Behind the 3 mm front wall of a welding positioner's tilting head, something stiff has to carry the spindle's bearing housing and the motor mount. All positions are from the spindle axis, seen from the front, x to the right and z up.

The housing has a 90 mm spigot and a 136 mm flange with six M8 screws on a 116 mm circle; it comes through a 146 mm window in the wall. Three M8 studs for the motor mount stand at (54, 124), (54, -124) and (168, -124). A cable clip needs M4 at (25, 98).

The head's top and bottom sheets lie at z = ±149.5. To the left, an opening for current brushes starts at 81.5 mm radius. Work of 25 kg hangs 157 mm ahead of the wall's rear face. Yearly need: 60.

The work puts 245 N × 0.157 m = 38 N m on the seat. A 3 mm wall would flex under that and has too little depth for M8 threads. An 8 mm plate of S235 gives over six turns of thread and seats the flange directly, through the wall's window.

A round pad of 152 mm surrounds the screw circle and stops 5.5 mm short of the brush opening. A 110 mm wide strip runs up and down to the top and bottom sheets, where it is welded, so the load goes into the whole head. A foot at lower right reaches the third stud.

The outline is laser-cut. The 90 mm hole is bored, because it centres the spindle, and has a 0.5 mm lead-in on the front for the spigot.

The part in FreeCAD (millimetres):

```python
"""Reinforcing plate. Seat of the bearing housing and foot of the three pillars that carry the motor mount.

x and y are the head's x and z, from the spindle axis. z = 0 is the plate's rear face, and z runs to the front.
"""

import math
import FreeCAD as App
import Part
from FreeCAD import Vector

PLATE = 8
LID_T = 2.5
LEAD_IN = 0.5
HEAD_H = 304
RIB_X = (-44, 66)
RIB_PAD = 152
RIB_EDGE = 13
CLIP_AT = (25, 98)
HOUSING_D = 90
HOUSING_PCD = 116
PILLARS = [(54, 124), (54, -124), (168, -124)]


def polar(r, angle):
    return r * math.cos(math.radians(angle)), r * math.sin(math.radians(angle))


def circle_of(pcd, count, start=0):
    return [polar(pcd / 2, start + k * 360 / count) for k in range(count)]


def hole(d, x, y):
    return Part.makeCylinder(d / 2, PLATE + 2, Vector(x, y, -1))


end, (corner_x, corner_z) = HEAD_H / 2 - LID_T, PILLARS[2]
left, right = RIB_X
pad_r = RIB_PAD / 2
# where the round pad meets the two long sides
left_y = math.sqrt(pad_r**2 - left**2)
right_y = math.sqrt(pad_r**2 - right**2)

lower = Part.makePolygon([
    Vector(left, -left_y, 0),
    Vector(left, -end, 0),
    Vector(corner_x + RIB_EDGE, -end, 0),
    Vector(corner_x + RIB_EDGE, corner_z + RIB_EDGE, 0),
    Vector(right, corner_z + RIB_EDGE, 0),
    Vector(right, -right_y, 0),
])
right_arc = Part.Arc(Vector(right, -right_y, 0), Vector(pad_r, 0, 0), Vector(right, right_y, 0)).toShape()
upper = Part.makePolygon([
    Vector(right, right_y, 0),
    Vector(right, end, 0),
    Vector(left, end, 0),
    Vector(left, left_y, 0),
])
left_arc = Part.Arc(Vector(left, left_y, 0), Vector(-pad_r, 0, 0), Vector(left, -left_y, 0)).toShape()
outline = Part.Wire(lower.Edges + [right_arc] + upper.Edges + [left_arc])

plate = Part.Face(outline).extrude(Vector(0, 0, PLATE))
# upright edges, except those at the two ends
corners = [e for e in plate.Edges
           if abs(e.CenterOfMass.z - PLATE / 2) < 0.1 and abs(e.CenterOfMass.y) < end - 1]
plate = plate.makeFillet(10, corners)

plate = plate.cut(hole(HOUSING_D, 0, 0))
# front rim of the housing's bore
rim = [e for e in plate.Edges
       if abs(e.Length - math.pi * HOUSING_D) < 0.01 and e.CenterOfMass.z > PLATE - 0.1]
plate = plate.makeChamfer(LEAD_IN, rim)

holes = [hole(8, x, y) for x, y in circle_of(HOUSING_PCD, 6) + PILLARS]
holes.append(hole(4, *CLIP_AT))
plate = plate.cut(Part.makeCompound(holes))

result = plate
Part.show(result)
```
